This cover keeps water jets and oil off a motor's encoder and lets in its 6.5 mm lead; positions are from the rear bracket's face and the shaft's axis. The bracket is 79.6 mm across flats, with M3 threads at (22, 35) mm and its quarter turns, M4 cap heads (7 mm wide, 4 high) at (35, 22) mm and its quarter turns, and a 1 mm gasket that works at 0.8 mm; inside are a 55 mm board up to 11.6 mm and a turning hub, 12 mm wide, up to 12.9 mm, with a screw head, 5.5 mm wide, up to 15.9 mm, which the lead's loose 1 mm wires mustn't touch. The lead comes finished, with a plug 7.5 mm wide and 2.8 high (4.1 at its narrow latch), a 12 mm square rubber collar 1.5 mm thick, and a hexagonal ring, 8.6 mm across flats and 2.5 long, that must take pull and twist. A 27.8 x 12.5 mm plate, 2 mm thick, with two 2.2 x 6.5 mm tapping screws 19 mm apart clamps the collar, with the lead 0.7 mm below the plate's middle; its seat is centred 47.4 mm above the axis and 7.3 mm back, facing upward and 28° forward; the cover may reach 37 mm back and 60 mm up, and 30,000 are needed a year.

The shape joins a box, a sloping lead entry and several pockets, so it is moulded, in flame-rated PBT-GF30.

The shell is 21.6 mm deep with 2.3 mm walls and 1° of draft. Its corners are notched 5.5 mm deep round the M4 heads, which stay outside the seal. Collars 0.8 mm high under the four M3 bosses stop the gasket's squeeze.

A turret 28 mm wide carries the plate. Under it lies a recess 1.25 mm deep, which squeezes the rubber collar by a sixth, then a hexagonal pocket for the ring, then an 8.6 x 6.6 mm passage for the plug. All three are formed by one upright slide. The plate's screw holes slant across that slide's draw, so they are drilled afterwards, blind, and can't leak.

A ring wall of 15 mm bore hangs 8 mm from the end wall, to keep wires off the turning hub and screw head. It ends 0.5 mm short of the board; a ring 7 mm long would leave 1.5 mm, and a 1 mm wire could slip under it.

Pockets from the rear thin the turret and the lobes. The turret's three wide pockets start 39.5 mm above the axis, which leaves a wall of 2.3 mm under them. If they started at 43 mm, a block 5.8 mm thick would be left under the middle one, two and a half times the wall, which would sink or hold voids. The two blocks that take the plate's screws stay 5.7 mm thick, as the pockets beside them already come within 1 mm of the holes; the first mouldings must be sawn through there, to show that the screws bite into sound plastic and not into voids.

CAD program (build123d, mm):

```python
"""Encoder cover. z runs back from its rim, which lies 0.8 mm behind the bracket's face; seen from the rear, x is right and y up."""

from math import cos, radians, sin, tan
from build123d import *

frame = 80
body_half, lobe_half, lobe_r, cove_r = 39.8, 26.5, 4, 7
tie_spot = (35, 22)
cover_spot = tie_spot[::-1]
notch_w = 8.5
cover_notch = 5.5
m3_clear = 3.4
gasket_seated = 0.8
land_d = 5.6
cover_l = 21.6
cover_wall, cover_draft, cover_edge = 2.3, 1, 1
cover_boss_d, notch_boss_d, lobe_core_d, head_sink_d, head_sink = 10, 12.2, 5, 6, 2.6
turret_w, turret_front, turret_rear, slope = 28, 46.2, 45.5, 28
plate_l, plate_t, plate_screws = 12.5, 2, 19
pad_size, pad_h, pad_spot = (6, 2.2), 0.2, (47.3, 9.8)
passage_size, passage_l, slide_draft = (8.6, 6.6), 11, 0.7  # the board's plug passes
tapping_hole, tapping_depth = 1.8, 5.5
lead_low = 0.7  # the lead lies below the plate's middle, to suit the mould's upright slide
bay_w, bay_pitch, bay_floor, bay_at = 6.6, 8.5, 14, 39.5  # a wall's thickness above the room
cheek_core, cheek_core_at, cheek_core_floor = 4.8, 39.5, 10.4
seat_pocket, seat_pocket_spot = (4.6, 2.4), (9.6, 3.5)  # under the plate
guard_bore, guard_wall, guard_h = 15, 1.4, 8  # a ring to keep the lead's wires off the turning hub; it ends 0.5 from the board
bush_seated = 1.25
bush_collar = 12
bush_collar_r = 3
crimp_af, crimp_l, crimp_play = 8.6, 2.5, 0.2  # the lead's ring: a hexagon, wider than the plate's hole
ring_floor = bush_seated + crimp_l + crimp_play / 2
ON_FLOOR = (Align.CENTER, Align.CENTER, Align.MIN)
HANGING = (Align.CENTER, Align.CENTER, Align.MAX)


def lean(height, angle):
    return height * tan(radians(angle))


def four(spot):
    x, y = spot
    return [(x, y), (-y, x), (-x, -y), (y, -x)]


turret_seat = Plane((0, turret_front, 0), (-1, 0, 0), (0, cos(radians(slope)), -sin(radians(slope)))).offset(-plate_t)
turret_seat = turret_seat.shift_origin(turret_seat.origin + turret_seat.y_dir * plate_l / 2)
lead_seat = turret_seat.shift_origin(turret_seat.origin - turret_seat.y_dir * lead_low)
plate_screw_spots = [(side * plate_screws / 2, 0) for side in (1, -1)]


def body_outline(inset=0):
    with BuildSketch() as outline:
        Rectangle(2 * (body_half - inset), 2 * (lobe_half - inset))
        Rectangle(2 * (lobe_half - inset), 2 * (body_half - inset))
        corners = outline.vertices().sort_by_distance((0, 0, 0))
        fillet(corners[4:], lobe_r - inset)
        fillet(outline.vertices().sort_by_distance((0, 0, 0))[:4], cove_r + inset)
    return outline.sketch


def corner_notches(width):
    """The four lobes that the tie screws' heads take, cut away to both sides."""
    with BuildSketch() as notches:
        with Locations(*four((tie_spot[0] + width / 2, tie_spot[1] + width / 2))):
            RectangleRounded(2 * width, 2 * width, width / 2)
    return notches.sketch


def section(*points):
    """Half section of a round piece, from (radius, z) points."""
    with BuildSketch(Plane.XZ) as half:
        Polygon(*points, align=None)
    return half.sketch


def room_outline(inset):
    """The cover's inside, which keeps clear of the screws and their notches."""
    bosses = [(spot, cover_boss_d / 2 + inset) for spot in four(cover_spot)] + [(spot, notch_boss_d / 2 + inset) for spot in four(tie_spot)]
    with BuildSketch() as room:
        add(body_outline(cover_wall + inset))
        for spot, r in bosses:
            with Locations(spot):
                Circle(r, mode=Mode.SUBTRACT)
        fillet([v for v in room.vertices() if any(abs((Vector(v) - Vector(spot)).length - r) < 1e-4 for spot, r in bosses)], 1)
    return room.sketch


def cover_room():
    depth = cover_l - cover_wall
    with BuildPart() as room:
        loft([room_outline(0), Plane.XY.offset(depth) * room_outline(lean(depth, cover_draft))], ruled=True)
        fillet(room.edges().group_by(Axis.Z)[-1], 0.6)
        root, slant = guard_bore / 2, lean(guard_h, cover_draft)
        revolve(section((root, depth), (root + slant, depth - guard_h), (root + guard_wall - slant, depth - guard_h), (root + guard_wall, depth)),
                Axis.Z, mode=Mode.SUBTRACT)
    return room.part


def turret_core():
    """What the mould's upright slide forms under the seat. Each recess is longer than what it takes, by the lean of its walls."""
    collar_lean, ring_lean = lean(bush_seated, slope), lean(ring_floor - bush_seated, slope)
    flat = (crimp_af + crimp_play) / 2
    corner = flat / cos(radians(30))
    top, ring_seat = turret_seat.origin.Y, lead_seat.offset(-ring_floor)
    with BuildPart() as cores:
        with BuildSketch(turret_seat.offset(-bush_seated)):
            with Locations((0, -collar_lean / 2)):
                RectangleRounded(bush_collar + 2 * crimp_play, bush_collar + 2 * crimp_play + collar_lean, bush_collar_r + crimp_play)
        extrude(amount=frame, dir=(0, 1, 0))
        # The strain ring's hexagon
        with BuildSketch(ring_seat):
            side = [(corner / 2, -flat - ring_lean), (corner, -ring_lean), (corner, 0), (corner / 2, flat)]
            Polygon(*side, *[(-x, y) for x, y in reversed(side)], align=None)
        extrude(amount=frame, dir=(0, 1, 0))
        # The passage into the cover, and a pocket before each of the plate's screws
        with BuildSketch(Plane.XZ.offset(-top)):
            with Locations((0, ring_seat.origin.Z)):
                SlotOverall(*passage_size)
        extrude(amount=passage_l, taper=slide_draft)
        with BuildSketch(Plane.XZ.offset(-top)):
            with Locations((0, seat_pocket_spot[1])), GridLocations(2 * seat_pocket_spot[0], 0, 2, 1):
                RectangleRounded(*seat_pocket, 0.8)
        extrude(amount=top - body_half, taper=cover_draft)
    return cores.part


def land():
    """A collar under a screw's boss: it meets the metal when the gasket is squeezed by a fifth."""
    with BuildPart() as collar:
        Cone(land_d / 2 - 0.03, land_d / 2, gasket_seated, align=HANGING)
        Cylinder(m3_clear / 2, gasket_seated, align=HANGING, mode=Mode.SUBTRACT)
    return collar.part


def cover_moulding():
    low, high = (turret_seat.from_local_coords((0, way * plate_l / 2)) for way in (-1, 1))
    front = low.Y - lean(low.Z, slope)
    with BuildPart() as cover:
        loft([body_outline(), Plane.XY.offset(cover_l) * body_outline(lean(cover_l, cover_draft))], ruled=True)
        fillet(cover.edges().group_by(Axis.Z)[-1], cover_edge)
        with BuildPart():
            with BuildSketch(Plane.YZ):
                Polygon((body_half - 2, 0), (front, 0), (high.Y, high.Z), (turret_rear, cover_l), (body_half - 2, cover_l), align=None)
            extrude(amount=turret_w / 2, both=True)
            with BuildSketch():
                Rectangle(turret_w, 2 * frame)
            extrude(amount=cover_l, taper=cover_draft, mode=Mode.INTERSECT)
        # A low oval pad on each cheek of the turret
        with BuildSketch(Plane.YZ):
            with Locations(pad_spot):
                SlotOverall(*pad_size, rotation=90 - slope)
        extrude(amount=turret_w / 2 - lean(pad_spot[1], cover_draft) + pad_h, both=True)
        add(cover_room(), mode=Mode.SUBTRACT)
        add(turret_core(), mode=Mode.SUBTRACT)
        extrude(corner_notches(notch_w), cover_notch, dir=(0, 0, 1), taper=cover_draft, mode=Mode.SUBTRACT)
        with Locations(*four(cover_spot)):
            add(land())
            Cone(m3_clear / 2, m3_clear / 2 + 0.2, cover_l - head_sink, align=ON_FLOOR, mode=Mode.SUBTRACT)
            with Locations((0, 0, cover_l)):
                Cone(head_sink_d / 2 - 0.05, head_sink_d / 2, head_sink, align=HANGING, mode=Mode.SUBTRACT)
        # The lobes behind the notches and the turret's back are cored from the rear
        with BuildSketch(Plane.XY.offset(cover_l)):
            with Locations(*four((tie_spot[0] - 1, tie_spot[1] - 1))):
                Circle(lobe_core_d / 2)
        extrude(amount=cover_notch + cover_wall - cover_l, taper=cover_draft, mode=Mode.SUBTRACT)
        for count, width, pitch, height, low, floor in ((3, bay_w, bay_pitch, plate_l, bay_at, bay_floor),
                                                        (2, cheek_core, 2 * bay_pitch + bay_w - cheek_core - 0.4, cheek_core, cheek_core_at, cheek_core_floor)):
            with BuildSketch(Plane.XY.offset(cover_l)):
                with Locations((0, low + height / 2)), GridLocations(pitch, 0, count, 1):
                    RectangleRounded(width, height, 1)
            extrude(amount=floor - cover_l, taper=cover_draft, mode=Mode.SUBTRACT)
    return cover.part


with BuildPart() as cover:
    add(cover_moulding())
    # The plate's screws stand square to the seat, outside the rubber collar's seal; their blind holes are drilled
    with Locations(turret_seat), Locations(*plate_screw_spots):
        Cylinder(tapping_hole / 2, tapping_depth, align=HANGING, mode=Mode.SUBTRACT)

result = cover.part
```
